This part stays on a robot's tool flange, and a closed gripper is fitted to it and removed from outside. Heights are from the flange's face, downward.

- Flange: a rim 40 mm in diameter and 6 mm high, 45 mm behind it. Four M5 threads on a 31.5 mm circle at 45°, and a 5 mm pin hole on that circle at −90°.
- Gripper housing: 46 mm square, its top at 2 mm. Its opening is 39 mm square, with three corners of 14.5 mm radius and one of 12.5.
- Countersunk M3 screws come through the housing's walls at 5.8 mm: two in one wall, 8 mm apart, and one in the middle of each of two others.
- The gripper's motor begins at 9 mm.
- Gripper and work weigh 1.5 kg, or 15 N.
- The gripper must go on in one position only. 300 a year.

The gripper is closed, so its screws have to come from the side. That asks for a spigot deep enough to hold M3 threads, yet short of the motor.

A square spigot, 38.94 mm wide, reaches down to 8.5 mm and leaves 0.5 mm to the motor. Its corners copy the opening. The one of 12.5 mm radius is sharper than the rest and enters only its own corner, so the gripper cannot go on turned.

Above it, a 45 mm disc has a 40 mm recess that centres on the flange's rim. At 5.7 mm deep it stops 0.3 mm short of the shoulder, so the flat faces meet. A pressed 5 mm pin sets the angle.

The M5 heads are sunk 5.2 mm into the spigot, with 3.3 mm of metal under them. A 20 mm bore runs through the middle.

At 15 N strength is no issue. It is turned and milled from 6061-T6.

The model, in build123d:

```python
"""Gripper adapter. Stays on the tool flange, centred on its rim; the closed gripper slips over its spigot.

z = 0 is the flange's face and z runs up, so the brief's heights are negative here.
"""

import math
from build123d import *

LEAD = 0.5  # lead-in on seats and pilots
DOWEL_FIT = 0.02  # a dowel's hole is reamed so much under where it is pressed in, and over where it slips in
PITCH = {2.5: 0.45, 3: 0.5, 4: 0.7, 5: 0.8, 6: 1}
CORE = {2.5: 2.05, 3: 2.5, 4: 3.3, 5: 4.2, 6: 5}
CLEAR = {2.5: 2.9, 3: 3.4, 4: 4.5, 5: 5.5, 6: 6.6}
SINK = {2.5: 5, 3: 6.2, 4: 7.5, 5: 9.5, 6: 11}
TOOL_D = 45
TOOL_CIRCLE = 31.5
TOOL_RECESS = 20
TOOL_RIM = 40
TOOL_PIN = 5
MOUNT_T, MOUNT_RIM_H, MOUNT_H, MOUNT_SINK, MOUNT_SCREW_Z, MOUNT_THREAD = 2, 5.7, 8.5, 5.2, -5.8, 6.2  # the gripper's adapter
GRIPPER_SIZE = 46
PANEL_DEPTH = 0.8
GRIPPER_ROOM = 39
SPIGOT_PLAY = 0.06
ROOM_CORNERS = (14.5, 12.5, 14.5, 14.5)  # the odd corner lets the gripper on one way only
UP = (Align.CENTER, Align.CENTER, Align.MIN)
DOWN = (Align.CENTER, Align.CENTER, Align.MAX)


def polar(radius, angle):
    return radius * math.cos(math.radians(angle)), radius * math.sin(math.radians(angle))


def ring(diameter, count, start=0):
    return [polar(diameter / 2, start + 360 * k / count) for k in range(count)]


def square(pitch):
    return [(x * pitch / 2, y * pitch / 2) for x, y in ((1, 1), (-1, 1), (-1, -1), (1, -1))]


TOOL_SCREWS = ring(TOOL_CIRCLE, 4, 45)
TOOL_DOWEL = (0, -TOOL_CIRCLE / 2)


def outline(corners, z=0):
    """A polygon of (x, y) or (x, y, radius) corners."""
    with BuildSketch(Plane.XY.offset(z)) as sketch:
        with BuildLine():
            Polyline(*[corner[:2] for corner in corners], close=True)
        make_face()
        for x, y, r in (corner for corner in corners if len(corner) > 2):
            fillet(sketch.vertices().sort_by_distance((x, y, 0))[0], r)
    return sketch.sketch


def under(points, z):
    return [Pos(x, y, z) * Rot(180, 0, 0) for x, y in points]


def radial(angle, radius, z):
    return Pos(*polar(radius, angle), z) * Rot(0, 0, angle) * Rot(0, 90, 0)


def mount_screws(size=GRIPPER_SIZE, panel=PANEL_DEPTH):
    """On three faces of a square: the screws that hold the gripper on its adapter."""
    return [Rot(0, 0, angle) * Pos(0, y) * radial(0, size / 2 - sunk, MOUNT_SCREW_Z)
            for angle, y, sunk in ((0, -4, 0), (0, 4, 0), (90, 0, panel), (180, 0, 0))]


def drilled(d, depth):
    Cylinder(d / 2, depth, align=DOWN, mode=Mode.SUBTRACT)


def tapped(m, depth):
    drilled(m, depth)
    drilled(CORE[m], depth + 2 * PITCH[m])


def counterbored(m, sink, depth):
    drilled(SINK[m], sink)
    drilled(CLEAR[m], depth)


def seat(d, depth):
    """A bore with its lead-in."""
    drilled(d, depth)
    Cone(d / 2, d / 2 + LEAD, LEAD, align=DOWN, mode=Mode.SUBTRACT)


def rims(builder, *heights):
    """The outer edges of the largest face at each height."""
    level = [max((f for f in builder.faces().filter_by(Plane.XY) if abs(f.center().Z - z) < 1e-6), key=lambda f: f.area) for z in heights]
    return [edge for face in level for edge in face.outer_wire().edges()]


def room_plan(z, play=0):
    return outline([(x, y, r - play / 2) for (x, y), r in zip(square(GRIPPER_ROOM - play), ROOM_CORNERS)], z)


with BuildPart() as adapter:
    with Locations((0, 0, -MOUNT_T)):
        Cylinder(TOOL_D / 2, MOUNT_T + MOUNT_RIM_H, align=UP)
    extrude(room_plan(-MOUNT_H, SPIGOT_PLAY), MOUNT_H - MOUNT_T)
    chamfer(rims(adapter, -MOUNT_H), 0.3)
    with Locations((0, 0, MOUNT_RIM_H)):
        seat(TOOL_RIM, MOUNT_RIM_H)
    Hole(TOOL_RECESS / 2)
    with Locations(*under(TOOL_SCREWS, -MOUNT_H)):
        counterbored(5, MOUNT_SINK, MOUNT_H)
    with Locations(TOOL_DOWEL):
        Hole((TOOL_PIN - DOWEL_FIT) / 2)
    with Locations(*mount_screws(GRIPPER_ROOM - SPIGOT_PLAY, 0)):
        tapped(3, MOUNT_THREAD)

result = adapter.part
```
